A rod above a robot's upper arm keeps the wrist upright as the arm tilts. This is the long middle of that rod, between two pivot eyes.

- Eye centres: 1,350 mm apart, on one straight line.
- Each eye's neck ends 75 mm from its centre. The necks are cast in weldable steel to suit this part.
- Pull: 5.4 kN at worst, from 766 N m at the wrist on a 143 mm lever. A hard stop can reverse it.
- Stretch: no more than 0.1 mm, since it tilts the load.
- People will lean on it: 1 kN sideways at mid-length must leave no bend.
- Indoors, dusty; 400 a year.

Stretch decides the section, not strength. To stay within 0.1 mm over 1,200 mm, steel needs 5,400 × 1,200 / (210,000 × 0.1) = 309 mm². A tube of 42 × 4 mm has 478 mm² and stretches 0.065 mm, at only 11 MPa.

A tube also puts that steel where it resists bending. The sideways 1 kN gives 1,000 × 1,350 / 4 = 338 N m and 81 MPa, far below the 355 MPa yield. If a stop reverses the load, the rod buckles only near 99 kN.

The piece is S355 precision tube, sawn square to 1,200 mm: 1,350 less 75 at each end. It has no holes or threads. The eyes are welded on in a jig, which sets the 1,350 mm between centres, so the saw cut may be up to 1 mm short: the welds fill the gap. It must not be long, or the tube holds the eyes too far apart for the jig. The 4 mm wall gives the welds enough metal.

The part in FreeCAD (millimetres):

```python
"""Upper levelling tube."""

import FreeCAD as App
import Part
from FreeCAD import Vector

UPPER_ARM = 1350
EYE_NECK = 75
TUBE_D, TUBE_WALL = 42, 4

d = TUBE_D
wall = TUBE_WALL
z0 = EYE_NECK
z1 = UPPER_ARM - EYE_NECK

outside = Part.makeCylinder(d / 2, z1 - z0, Vector(0, 0, z0))
bore = Part.makeCylinder(d / 2 - wall, z1 - z0, Vector(0, 0, z0))

result = outside.cut(bore)
Part.show(result)
```
